- One sheet of the 60 mm stator stack in a six-pole servo motor: 8 N m, 3,000 rpm, so 150 Hz in the iron.
- Datum: the shaft's axis.
- Outside: aluminium housing, bore 124.9, shrunk on. It loses its grip when hot; a channel at 293°, 6 wide and out to radius 66.5, is free for a key.
- Inside: rotor 71.5 across, needing 0.75 of air all round.
- Winding: three phases, one slot for each phase and pole. A slot takes 120 wires of 0.8 mm, drawn in through its mouth, with a 0.25 liner and a wedge.
- Magnets span 50° each, with about 0.85 T in the gap.
- The sheets are welded into a stack on the outside.
- 360,000 a year.

At 360,000 sheets a year a progressive die pays. M400-50A at 0.5 mm needs fewer strokes for a stack than thinner sheet, at an acceptable loss at 150 Hz.

The bore is 73, for the 0.75 gap, and the outside 125, for a 0.1 shrink. Eighteen slots leave parallel teeth 6.2 wide. Each gathers the flux of a 12.7 mm pitch, so 0.85 x 12.7/6.2 = 1.74 T. Behind the slots 7.5 mm remain for half a pole's flux: 0.85 x 31.9/2/7.5 = 1.8 T. Teeth and back are thus worked about equally hard.

The slots have round floors, which the liner can follow. Their 2.5 mm mouths let the wires in.

A nose 5.6 wide reaches radius 65 and keys the stack into the channel. Six grooves, 1 mm deep, sit behind teeth and keep the weld beads below the outside.

The part in CadQuery (millimetres):

```python
"""Stator lamination."""

import math
import cadquery as cq

CHANNEL_ANGLE = 203
SLOTS, POLES = 18, 6
SLOT_PITCH = 360 / SLOTS
SHEET_T = 0.5
STATOR_OD, STATOR_ID = 125, 73
TOOTH_W, SLOT_MOUTH, SLOT_START, SLOT_CENTRE, SLOT_TIP_R = 6.2, 2.5, 38, 49.5, 0.3
SLOT_R = SLOT_CENTRE * math.sin(math.radians(SLOT_PITCH / 2)) - TOOTH_W / 2  # of the slot's round floor
WELD_NOTCH_D, WELD_NOTCH_R, WELD_ANGLE = 4, 63.5, 30
NOSE_W, NOSE_R, NOSE_CORNER, NOSE_ANGLE = 5.6, 65, 0.5, CHANNEL_ANGLE + 90  # keys the stack into one of the housing's channels


def polar(radius, angle):
    return radius * math.cos(math.radians(angle)), radius * math.sin(math.radians(angle))


def circle_of(diameter, first, count=4):
    return [polar(diameter / 2, first + k * 360 / count) for k in range(count)]


def slot_half_width(x):
    """Slots lie along +x, between teeth with parallel sides."""
    half_pitch = math.radians(SLOT_PITCH / 2)
    return x * math.tan(half_pitch) - TOOTH_W / 2 / math.cos(half_pitch)


def slot_cutter():
    back, side = polar(SLOT_R, 90 + SLOT_PITCH / 2)
    tip, tangent = slot_half_width(SLOT_START), SLOT_CENTRE + back
    slot = (
        cq.Workplane("XY")
        .moveTo(tangent, side)
        .lineTo(SLOT_START, tip)
        .lineTo(SLOT_START, -tip)
        .lineTo(tangent, -side)
        .threePointArc((SLOT_CENTRE + SLOT_R, 0), (tangent, side))
        .close()
        .extrude(SHEET_T)
        .edges("|Z")
        .edges("<X")
        .fillet(SLOT_TIP_R)
    )
    mouth = cq.Workplane("XY").center(SLOT_START, 0).rect(2 * SLOT_MOUTH, SLOT_MOUTH).extrude(SHEET_T)
    return slot.union(mouth)


def stator_blank():
    nose = (
        cq.Workplane("XY")
        .center(NOSE_R - NOSE_W / 2, 0)
        .rect(NOSE_W, NOSE_W)
        .extrude(SHEET_T)
        .edges("|Z")
        .fillet(NOSE_CORNER)
        .rotate((0, 0, 0), (0, 0, 1), NOSE_ANGLE)
    )
    return cq.Workplane("XY").circle(STATOR_OD / 2).circle(STATOR_ID / 2).extrude(SHEET_T).union(nose)


slot = slot_cutter().val()
slots = cq.Workplane("XY").polarArray(0, 0, 360, SLOTS).eachpoint(lambda loc: slot.moved(loc))

# grooves for the weld beads
weld_notches = (
    cq.Workplane("XY")
    .pushPoints(circle_of(2 * WELD_NOTCH_R, WELD_ANGLE, POLES))
    .circle(WELD_NOTCH_D / 2)
    .extrude(SHEET_T)
)

sheet = stator_blank()
for cutter in slots.vals():
    sheet = sheet.cut(cq.Workplane(obj=cutter))

result = sheet.cut(weld_notches)
```
